Between the wet end of a drain pump and its mains stator stands this part, which must keep 90 °C suds at 0.2 bar from the winding for life. Taking the joint face as datum and rearwards as positive, a 60 mm housing seat reaches to −5.2 mm and three 4 mm screws sit 120° apart at 35.5 mm radius; a 19 mm magnet spins from 11 to 37 mm, its rear bush (9.2 mm flange, 7.1 mm stem, 1.5 mm O-ring) lies from 41.5 to 47.5 mm, its shaft ends at 48 mm, and a 23.4 mm bearing carrier is pressed in from the front as far as 8.5 mm. Outside, a U-shaped core 25 mm thick starts at 11.5 mm with its legs 14 mm apart, pole radii of 11.3 and 11.8 mm and its yoke 41 to 51 mm off the axis, and the 52.8 mm wide coil casing, which has a catch on each side, must be held without play; the yearly need is 500,000.

A closed tube moulded in one with the flange needs no moving seal between water and winding. Mains parts sit against it, so the material is flame-retardant PP.

The tube wall is about 1 mm, because every millimetre widens the magnetic gap. It leaves the magnet about 0.4 mm of running room at the tight rear end. A 56 mm shoulder carries a 2.5 mm O-ring, squeezed 20% in the housing's seat.

Four narrow ribs on the tube stand 0.045 mm proud of the pole faces. They crush as the core is pressed on, and take up its play. Two pillars carry the yoke at the same 11.5 mm height.

Two latches, 1.9 mm thick at the root, hook the casing's catches through 8 × 3 mm windows, and a 2 mm tongue locates it. The latch windows are formed by slides. Inside the mouth, a groove 0.24 mm deep locks the bearing carrier.

The model, in FreeCAD:

```python
"""Motor body."""

from math import radians, sqrt, tan

import FreeCAD as App
import Part
from FreeCAD import Vector

WALL = 2.2
DRAFT = 0.6
SLOPE = tan(radians(DRAFT))
MARGIN = 0.2  # by which a catch passes its edge
TIGHT = 0.045  # interference a side
SEAT_R = 30
SCREW_R = 35.5
SCREW_ANGLES = (270, 30, 150)
SPARE_ANGLES = (0, 180)
SCREW_D = 4
BODY_R, BODY_T, RIM_H, POST_R, POST_H = 38.8, 2.5, 4.3, 4, 7.6
FIN_H, FIN_ANGLES = 7, (200, 250, 290, 340)
SKIRT_X, SKIRT_Y, SLOT_PITCH, SLOT_W, SLOT_Y = 28.5, 51.5, 6.7, 4.5, (36, 46)
LATCH_T, LATCH_Y, LATCH_H, WINDOW_Y, WINDOW_Z = 2, (24, 42), 19.5, (27, 35), (10.5, 13.5)
FACE_Z, MOTOR_RING = -5, (56, 2.5)
SOCKET_R, SOCKET_END, TUBE_R, TUBE_END = 11.7, 8.5, 11.25, 41
LOCK_R, LOCK_Z, LOCK = 11.1, 5.4, 0.24
CRUSH_ANGLE, TONGUE_W, TONGUE_H, TONGUE_Y, PILLAR_Y = 25, 2, 2.8, (27, 35), (43, 50)
BEARING_L = 6
BEARING_Z = (0.5, 41.5)
BEARING_RING = (7, 1.5)
BEARING_FLANGE = 1.5
BEARING_STEM = 7.1
GLAND = 2
BEARING_SEAT = BEARING_RING[0] / 2 + 0.8 * BEARING_RING[1]
SHEET, SHEETS, STACK_Z = 0.5, 50, 11.5  # the die stacks to height, with a sheet more or less as the strip runs
STACK = SHEET * SHEETS
LEG_X = 12
LEG_W = 10
POLE_R = 11.3
POLE_STEP = 0.5
AXIS = Vector(0, 0, 0), Vector(0, 0, 1)


def turned(*points):
    """A closed outline of (radius, z) points, revolved about z."""
    wire = Part.makePolygon([Vector(r, 0, z) for r, z in points + points[:1]])
    return Part.Face(wire).revolve(*AXIS, 360)


def outline(z=0, inset=0):
    """The outline of the flange and its skirt, drawn at height z."""
    r, x, skirt = BODY_R - inset, SKIRT_X + LATCH_T - inset, SKIRT_X - inset
    y, top, corner = sqrt(r**2 - x**2), LATCH_Y[1] - inset, 6 - inset
    cx, cy, mid = SKIRT_X - 6, SKIRT_Y - 6, corner * sqrt(0.5)
    right = [Vector(x, y, z), Vector(x, top, z), Vector(skirt, top, z), Vector(skirt, cy, z)]
    left = [Vector(-p.x, p.y, z) for p in reversed(right)]
    end_right, end_left = Vector(cx, cy + corner, z), Vector(-cx, cy + corner, z)
    return Part.Wire(
        Part.makePolygon(right).Edges
        + [
            Part.Arc(right[-1], Vector(cx + mid, cy + mid, z), end_right).toShape(),
            Part.LineSegment(end_right, end_left).toShape(),
            Part.Arc(end_left, Vector(-cx - mid, cy + mid, z), left[0]).toShape(),
        ]
        + Part.makePolygon(left).Edges
        + [Part.Arc(left[-1], Vector(0, -r, z), right[0]).toShape()]
    )


def fin_outline(z, r):
    """The round-ended outline of a fin, drawn at height z."""
    x1, x2 = BODY_R - 6.2 - 5, BODY_R - 6.2 + 5
    a, b, c, d = Vector(x1, -r, z), Vector(x2, -r, z), Vector(x2, r, z), Vector(x1, r, z)
    return Part.Wire([
        Part.LineSegment(a, b).toShape(),
        Part.Arc(b, Vector(x2 + r, 0, z), c).toShape(),
        Part.LineSegment(c, d).toShape(),
        Part.Arc(d, Vector(x1 - r, 0, z), a).toShape(),
    ])


def block(x, y, z, width, length, height, draft):
    """A block that stands centred on (x, y, z), with its four sides leaning in by the draft."""
    a, b, lean = width / 2, length / 2, height * tan(radians(draft))
    wedge = Part.makeWedge(-a, 0, -b, lean - b, lean - a, a, height, b, b - lean, a - lean)
    return wedge.rotated(Vector(0, 0, 0), Vector(1, 0, 0), 90).translated(Vector(x, y, z))


def socket(z):
    """A point on the slowly tapering mouth of the rotor tube."""
    return SOCKET_R - z * SLOPE, z


def bearing_seat(mouth, way):
    """The stepped seat of a bush and its O-ring, from its mouth to its floor."""
    step, stem = BEARING_FLANGE + GLAND, BEARING_STEM / 2 + 0.15
    points = (BEARING_SEAT + 0.4, 0), (BEARING_SEAT + 0.02, 0.8), (BEARING_SEAT - 0.02, step), (stem + 0.02, step), (stem, BEARING_L)
    return [(r, mouth + way * depth) for r, depth in points]


def pole_rib():
    """A crush rib on the rotor tube. Its narrow crest is parallel to the axis, and ends in a ramp."""
    wires = []
    for z, crest, width in ((0, 0, 0.8), (STACK, 0, 0.2), (STACK + 3, -0.9, 0.1)):
        root = width / 2 + (crest + 1.2) / 2
        points = (crest, width / 2, z), (-1.2, root, z), (-1.2, -root, z), (crest, -width / 2, z)
        wires.append(Part.makePolygon([Vector(*p) for p in points + points[:1]]))
    return Part.makeLoft(wires, True, True)


shoulder, seat, bottom = MOTOR_RING[0] / 2, BEARING_SEAT, BEARING_Z[1] + BEARING_L
taper = (TUBE_END - STACK_Z) * SLOPE

# Flange and slotted skirt, with a rim, screw posts and fins
body = Part.makeLoft([outline(), outline(RIM_H, RIM_H * SLOPE)], True, True)
body = body.cut(Part.makeLoft([outline(BODY_T, LATCH_T), outline(BODY_T + RIM_H, LATCH_T - RIM_H * SLOPE)], True, True))
fin = Part.makeLoft([fin_outline(1, 1), fin_outline(FIN_H, 1 - (FIN_H - 1) * tan(radians(1)))], True, True)
for angle in FIN_ANGLES:
    body = body.fuse(fin.rotated(*AXIS, angle))
post = Part.makeCone(POST_R, POST_R - 0.1, POST_H, Vector(SCREW_R, 0, 0))
bore = Part.makeCone(SCREW_D / 2 + 0.15, SCREW_D / 2 + 0.25, POST_H, Vector(SCREW_R, 0, 0))
for angle in SCREW_ANGLES + SPARE_ANGLES:
    body = body.fuse(post.rotated(*AXIS, angle)).cut(bore.rotated(*AXIS, angle))

# Latches for the coil casing
windows = Part.makeBox(
    2 * BODY_R, WINDOW_Y[1] - WINDOW_Y[0], WINDOW_Z[1] - WINDOW_Z[0], Vector(-BODY_R, WINDOW_Y[0], WINDOW_Z[0])
)
for side in (-1, 1):
    latch = block(
        side * (SKIRT_X + LATCH_T / 2), sum(LATCH_Y) / 2, BODY_T,
        LATCH_T - 0.1, LATCH_Y[1] - LATCH_Y[0] - 0.2, LATCH_H - BODY_T, DRAFT,
    )
    ends = [
        e for e in latch.Edges
        if all(v.Z > LATCH_H - 0.01 for v in e.Vertexes) and abs(e.Vertexes[0].Y - e.Vertexes[-1].Y) < 0.01
    ]
    body = body.fuse(latch.makeFillet(3, ends).cut(windows))
slots = [
    block(i * SLOT_PITCH, sum(SLOT_Y) / 2, 0, SLOT_W, SLOT_Y[1] - SLOT_Y[0], BODY_T, -1)
    for i in range(-3, 4)
]
latch_slots = [block(side * (SKIRT_X - 1.3), WINDOW_Y[0] + 5.2, 0, 2.4, 12.4, BODY_T, -1) for side in (-1, 1)]
for slot in slots + latch_slots:
    body = body.cut(slot)

# Two pillars carry the yoke, and a tongue is tight in the casing's groove
for side in (-1, 1):
    pillar = block(
        side * 1.5 * SLOT_PITCH, sum(PILLAR_Y) / 2, BODY_T,
        SLOT_PITCH - SLOT_W - 0.3, PILLAR_Y[1] - PILLAR_Y[0], STACK_Z - BODY_T, DRAFT,
    )
    body = body.fuse(pillar)
tongue = Part.makeBox(TONGUE_W, TONGUE_Y[1] - TONGUE_Y[0], TONGUE_H, Vector(-TONGUE_W / 2, TONGUE_Y[0], BODY_T))
rim = [e for e in tongue.Edges if all(v.Z > BODY_T + TONGUE_H - 0.01 for v in e.Vertexes)]
body = body.fuse(tongue.makeChamfer(0.5, rim))

# Sealing shoulder and closed rotor tube, with guides for the poles and four ribs that they are pressed on
body = body.cut(Part.makeCylinder(shoulder - 2, 2 * (RIM_H + 2), Vector(0, 0, -RIM_H - 2)))
body = body.fuse(
    turned((0, FACE_Z), (shoulder - 0.4, FACE_Z), (shoulder, FACE_Z + 0.4), (shoulder, -2), (SEAT_R - 0.1, -2), (SEAT_R - 0.1, 1), (shoulder - 2.2, BODY_T),
           (shoulder - 2.3, FACE_Z + WALL), (SOCKET_R + 2, FACE_Z + WALL), (SOCKET_R + 1.8, STACK_Z), (TUBE_R, STACK_Z), (TUBE_R - taper, TUBE_END + 1),
           (seat + 1.8, TUBE_END + 2), (seat + 1.7, bottom + 3), (0, bottom + 3))
)
for side in (-1, 1):
    guide = block(side * (LEG_X - LEG_W / 2 - 0.95), -(TUBE_R + 0.3) / 2, STACK_Z, 1.7, TUBE_R + 0.3, STACK, DRAFT)
    body = body.fuse(guide)
for pole, angle in ((POLE_R, -CRUSH_ANGLE), (POLE_R + POLE_STEP, CRUSH_ANGLE)):
    rib = pole_rib().translated(Vector(pole + TIGHT, 0, STACK_Z))
    for turn in (angle, angle + 180):
        body = body.fuse(rib.rotated(*AXIS, turn))
body = body.cut(
    turned((0, FACE_Z), (SOCKET_R + 0.4, FACE_Z), socket(FACE_Z + 0.8), socket(2.4), (LOCK_R + 0.02, 3.6), (LOCK_R, LOCK_Z - MARGIN - LOCK),
           (LOCK_R + LOCK + 0.02, LOCK_Z - MARGIN), (LOCK_R + LOCK, LOCK_Z + 0.8), (LOCK_R, LOCK_Z + 2.3), (LOCK_R - 0.01, SOCKET_END), (TUBE_R - 1, SOCKET_END),
           (TUBE_R - 1.05 - taper, TUBE_END - 0.5), *bearing_seat(BEARING_Z[1], 1), (seat - 2, bottom), (seat - 2.1, bottom + 1.5), (0, bottom + 1.5))
)

result = body.removeSplitter()
Part.show(result)
```
